At each end of a ball nut, this piece lifts 2.778 mm balls out of the shaft's groove and turns them into a return hole, or feeds them back on reversal, at up to 1.2 m/s; it feels only the push of unloaded balls. Heights are from the nut's mid-length, with x through the pick-up: the ball path (15.3 mm circle, 16 mm right-hand lead, 15 mm shaft) crosses x at height 21.85, the 3.1 mm return hole is at (7.65, 8.59), and the pocket has its floor at 19 and walls rounded 1.6 mm about (7.5, 0), (7.65, 8.59), (6.7, 9.4) and (−3.8, 9.2). A wiper covers it at 27, an M2 thread 5 mm deep lies under (3.95, 8.86), and at one end of the nut a grease duct meets the back wall at 23.4; 20,000 are needed a year.

Balls must slide through quietly and meet no step. Acetal slides well on steel, and at 20,000 a year a mould with two slides pays for the curved channel.

The channel is a 3.1 mm wide U, left open toward the pocket's flat wall, which closes it. It follows the tangent from the pick-up, then a 3.5 mm radius bend into the return hole. A round-nosed tongue, 2 mm wide, dips into the shaft's groove under the balls and stays about 0.25 mm clear of the steel.

The body is 7.8 mm tall and 0.04 mm clear of the pocket walls. Its long tail stops it turning about its single M2 x 10 screw. The head seat is 5.8 mm above the floor, which leaves 4.2 mm of thread engaged and puts the head level with the top, 0.2 mm below the wiper.

A groove 1.4 mm wide along the back carries grease from the duct into the bend.

CAD program (CadQuery, mm):

```python
"""Deflector."""

from math import acos, atan, cos, degrees, pi, radians, sin, sqrt, tan
import cadquery as cq

LEAD = 16
BALL_D = 2.778
PITCH_R = 7.65  # of the ball centres
LEAD_ANGLE = atan(LEAD / (2 * pi * PITCH_R))
SHAFT_D = 15
NUT_L = 60
SEAT_DEPTH = 3
FACE_Z = NUT_L / 2
SEAT_Z = FACE_Z - SEAT_DEPTH
RETURN_R, RETURN_D, BEND_R, WRAPS = 11.5, 3.1, 3.5, 3
POCKET_R, HEEL_X, HEEL_Y = 1.6, 6.7, 9.4  # corner radius, and the corner that makes room for the bend's outer wall
TAIL_X, TAIL_Y, FLOOR_Z = -3.8, 9.2, 19  # the tail keeps the deflector from turning about its screw
LEAD_IN = 0.15  # the pocket's flat wall closes in on the raceway's root, so that the balls meet no step
RETURN_Y = sqrt(RETURN_R**2 - PITCH_R**2)
SWING = degrees(acos(PITCH_R / RETURN_R))  # from the pick-up to the return hole
PICKUP_Z = (WRAPS / 2 - SWING / 360) * LEAD
BEND_Y = RETURN_Y - BEND_R
BEND_Z = PICKUP_Z + BEND_Y * tan(LEAD_ANGLE) - BEND_R / cos(LEAD_ANGLE)
POCKET_CORNERS = [(PITCH_R - LEAD_IN, 0), (PITCH_R, RETURN_Y), (HEEL_X, HEEL_Y), (TAIL_X, TAIL_Y)]
POCKET_PLAY, SHAFT_GAP, DRAFT = 0.04, 0.25, 1
TOP_Z = SEAT_Z - 0.2  # clear of the wiper
NOSE_AT, NOSE_W, TONGUE_X = 3.3, 2, 5  # the tongue's tip beyond the pick-up, its width and its back
HEAD_Z = 24.8
SCREW_R = 9.7
SCREW_ANGLE = 66
SCREW_HOLE = 2.1
HEAD_ROOM = 4.2
WAY_Z, WAY_W, WAY_DEPTH = 23.4, 1.4, 0.7  # grease way along its back, from the duct into the bend
OUTLET_X = PITCH_R + 0.25  # the bend's outer wall ends here, outside the line on which the balls run


def groove_at(z):
    """Carries a section in the XZ plane to where the loaded groove passes height z, in a pocket's coordinates."""
    return cq.Location((0, 0, z), (0, 0, 1), 360 * (z - PICKUP_Z) / LEAD)


def coil(section, turns=1):
    """A section in the XZ plane, swept along the lead."""
    return section.sweep(cq.Wire.makeHelix(LEAD, turns * LEAD, PITCH_R), isFrenet=True)


def pocket(play=0):
    """Outline of a deflector's pocket: along the balls' way, round the heel, and on to the tail."""
    return cq.Workplane("XY").polyline(POCKET_CORNERS).close().offset2D(POCKET_R - play)


def shaft_gap():
    """The room that the deflector leaves for the shaft; it opens toward the tail, for the mould's slide."""
    r = SHAFT_D / 2 + SHAFT_GAP
    room = cq.Workplane("XY").center(-r, 0).slot2D(4 * r, 2 * r).extrude(FACE_Z)
    return room.rotate((0, 0, 0), (0, 0, 1), -DRAFT)


def turnaround(lead_in=0, down_to=0):
    """The balls' way from the pick-up: along the helix's tangent, round the bend, into the return hole."""
    top = (BEND_Y - BEND_R * sin(LEAD_ANGLE), BEND_Z + BEND_R * cos(LEAD_ANGLE))
    halfway = (pi / 2 + LEAD_ANGLE) / 2
    return (
        cq.Workplane("YZ", origin=(PITCH_R, 0, 0))
        .moveTo(-lead_in, PICKUP_Z - lead_in * tan(LEAD_ANGLE))
        .lineTo(*top)
        .threePointArc(
            (BEND_Y + BEND_R * cos(halfway), BEND_Z + BEND_R * sin(halfway)),
            (RETURN_Y, BEND_Z),
        )
        .lineTo(RETURN_Y, down_to)
        .wire()
    )


def channel():
    """The deflector's guide: a U that the pocket's flat wall closes."""
    lead_in = 3
    start = cq.Plane(
        origin=(PITCH_R, -lead_in, PICKUP_Z - lead_in * tan(LEAD_ANGLE)),
        xDir=(1, 0, 0),
        normal=(0, cos(LEAD_ANGLE), sin(LEAD_ANGLE)),
    )
    r, draft = RETURN_D / 2, radians(DRAFT)
    x, y = -r * sin(draft), r * cos(draft)
    end_x, end_y = x + RETURN_D * cos(draft), y + RETURN_D * sin(draft)
    return (
        cq.Workplane(start)
        .moveTo(x, y)
        .threePointArc((-r, 0), (x, -y))
        .lineTo(end_x, -end_y)
        .lineTo(end_x, end_y)
        .close()
        .sweep(turnaround(lead_in, FLOOR_Z - 1))
    )


def rib(section):
    """A section that runs along the shaft's thread beyond the pick-up."""
    return cq.Workplane(obj=coil(section, 0.9).val().moved(groove_at(PICKUP_Z - 2)))


def tongue():
    """The deflector's scoop, with a round nose."""
    scoop = rib(cq.Workplane("XZ").center(PITCH_R, 0).circle(BALL_D / 2 - SHAFT_GAP))
    return (
        cq.Workplane("YZ", origin=(TONGUE_X, 0, PICKUP_Z))
        .transformed(rotate=(0, 0, degrees(LEAD_ANGLE)))
        .center(NOSE_AT + BALL_D * 2, 0)
        .slot2D(BALL_D * 4, NOSE_W)
        .extrude(PITCH_R)
        .intersect(scoop)
    )


def grease_way():
    """A groove along the deflector's back, which the pocket's wall closes."""
    floor = pocket(WAY_DEPTH).extrude(FACE_Z)
    widening = 2 * SHAFT_D * tan(radians(DRAFT))
    return (
        cq.Workplane("YZ", origin=(HEEL_X, HEEL_Y + POCKET_R, WAY_Z))
        .rect(2 * POCKET_R, WAY_W)
        .workplane(offset=SHAFT_D)
        .rect(2 * POCKET_R + widening, WAY_W + widening)
        .loft()
        .mirror("YZ", (HEEL_X, 0, 0), union=True)
        .cut(floor)
    )


shaft_room = shaft_gap().cut(tongue())
outlet = (
    cq.Workplane("XY")
    .box(BALL_D, BALL_D, TOP_Z - FLOOR_Z, centered=False)
    .translate((OUTLET_X, RETURN_Y, HEAD_Z - (TOP_Z - FLOOR_Z)))
)
screw = (
    cq.Workplane("XY", origin=(0, 0, HEAD_Z))
    .transformed(rotate=(0, 0, SCREW_ANGLE))
    .center(SCREW_R, 0)
)  # in a pocket

deflector = (
    pocket(POCKET_PLAY)
    .extrude(TOP_Z - FLOOR_Z)
    .translate((0, 0, FLOOR_Z))
    .cut(shaft_room)
    .cut(channel())
    .cut(grease_way())
    .cut(outlet)
    .copyWorkplane(screw)
    .rect(2 * HEAD_ROOM, HEAD_ROOM)
    .cutBlind(SEAT_DEPTH)
    .copyWorkplane(screw)
    .hole(SCREW_HOLE)
)

result = deflector
```
